An optical read head has to stand at the right height over a circuit board, so that a code disc turns freely in its slot. We need the piece that goes under the head, 36,000 a year.

Measure from the board's top face, and outward from the rim of the disc. The disc occupies heights 5.5 to 6.1 mm. The head's slot lies 3.0 to 4.7 mm above the head's own foot. The head is 16 mm wide and reaches 13 mm outward from the rim.

Two M2.5 screws, 10 mm outward and 5.5 mm either side of the centre line, pass through the head, your piece and the board, and clamp them to the housing. Live 48 V tracks run under it. It sits in a closed housing beside a warm motor.

The height follows from the slot. A 2 mm plate lifts it to 5.0–6.7 mm above the board, which leaves the disc 0.5 mm below and 0.6 mm above.

It lies on live tracks, so it must insulate; a metal spacer would rest on nothing but the board's lacquer. PBT with 30% glass keeps its thickness under the screws when warm, and the V0 grade resists burning. At 36,000 a year moulding is the cheap way to make it.

The shape is a flat plate, 14 mm outward from the disc's rim and 19 mm wide, with 2 mm corners. That supports the head out to its far edge and on both sides of the screws. Two plain 2.9 mm holes pass the M2.5 screws. With no undercut, a simple two-part mould is enough.

The part in OpenSCAD (millimetres):

```openscad
// Encoder bracket. It is screwed down on the board's tracks, so it is an insulator.

$fn = 96;

clearance = 2.9;      // for an M2.5 screw
outward = 13;
wide = 16;
screws = [10, 5.5];
bracket = 2;
corner = 2;
eps = 0.01;

module outline() {
    translate([0, -(wide + 3) / 2])
        offset(r = corner) offset(delta = -corner)
            square([outward + 1, wide + 3]);
}

difference() {
    linear_extrude(bracket) outline();
    for (side = [1, -1])
        translate([screws[0], side * screws[1], -eps])
            cylinder(d = clearance, h = bracket + 2 * eps);
}
```
